Three hydraulic pumps are bolted in a row to a diesel engine, and the far end of the row needs support. Two equal feet carry it, one at each side. Sizes are from the face of the last pump's flange and the pumps' axis.

- Flange: one M12 bolt per foot, 73 mm to the side, level with the axis. The pump's body beside it is 104 mm wide.
- Rubber mount: its top is 135 mm below the axis and 48 mm out from the flange's face, straight below the bolt's line, with an M12 thread from above.
- Load: 25 kg a foot at rest; allow 5 g, or 1.2 kN.
- Oil and heat inside a closed hull.
- Quantity: 80 a year.

An angle does this: one leg flat on the flange, the other flat on the mount. I cut a strip of 8 mm S235 and fold it once, so left and right are the same piece and no weld is needed.

The pump's body sets the width. It leaves 73 - 52 = 21 mm beside the bolt, so the strip can be 40 mm wide and still clear it by 1 mm.

The lower leg bends under the load. With 1.2 kN some 44 mm from the upright leg's middle, the moment is 53 N m. On a 40 x 8 section that is 53,000 / 427 = 124 MPa, about half the yield of S235. The bend has an inner radius of 10 mm. Both legs run 22 to 24 mm past the middles of their holes, which are 13.5 mm and give the M12 bolts some play for lining up.

The model, in FreeCAD:

```python
"""Pump foot. x = 0 is the line of its two bolts; y = 0 is the flange's face, with the mount toward -y;
z = 0 is the mount's top, 135 mm below the pumps' axis."""

import math
import FreeCAD as App
import Part
from FreeCAD import Vector

CLEAR = {3: 3.4, 4: 4.5, 6: 6.6, 8: 9, 10: 11, 12: 13.5, 16: 17.5, 20: 22}  # ISO 273, medium
CRANK = (0, 190, 455)
ENGINE_FOOT_Z = 320
PUMP_FOOT = (40, 8, 48)
BEND = 10  # inner radius


def strip(x, reach, height, t, r):
    """The section of the bent sheet, on the plane at x."""
    outer = r + t
    c = math.sqrt(0.5)

    def at(y, z):
        return Vector(x, y, z)

    def bend(radius):
        """The middle of the bend's arc of that radius."""
        return at(-outer + radius * c, outer - radius * c)

    return Part.Face(Part.Wire([
        Part.LineSegment(at(-reach, 0), at(-outer, 0)).toShape(),
        Part.Arc(at(-outer, 0), bend(outer), at(0, outer)).toShape(),
        Part.LineSegment(at(0, outer), at(0, height)).toShape(),
        Part.LineSegment(at(0, height), at(-t, height)).toShape(),
        Part.LineSegment(at(-t, height), at(-t, outer)).toShape(),
        Part.Arc(at(-t, outer), bend(r), at(-outer, t)).toShape(),
        Part.LineSegment(at(-outer, t), at(-reach, t)).toShape(),
        Part.LineSegment(at(-reach, t), at(-reach, 0)).toShape(),
    ]))


def rod(d, start, end):
    axis = Vector(*end) - Vector(*start)
    return Part.makeCylinder(d / 2, axis.Length, Vector(*start), axis)


(width, t, reach), rise = PUMP_FOOT, CRANK[2] - ENGINE_FOOT_Z
part = strip(-width / 2, reach + 24, rise + 22, t, BEND).extrude(Vector(width, 0, 0))
part = part.cut(rod(CLEAR[12], (0, 0, rise), (0, -t, rise)))
part = part.cut(rod(CLEAR[12], (0, -reach, 0), (0, -reach, t)))

result = part
Part.show(result)
```
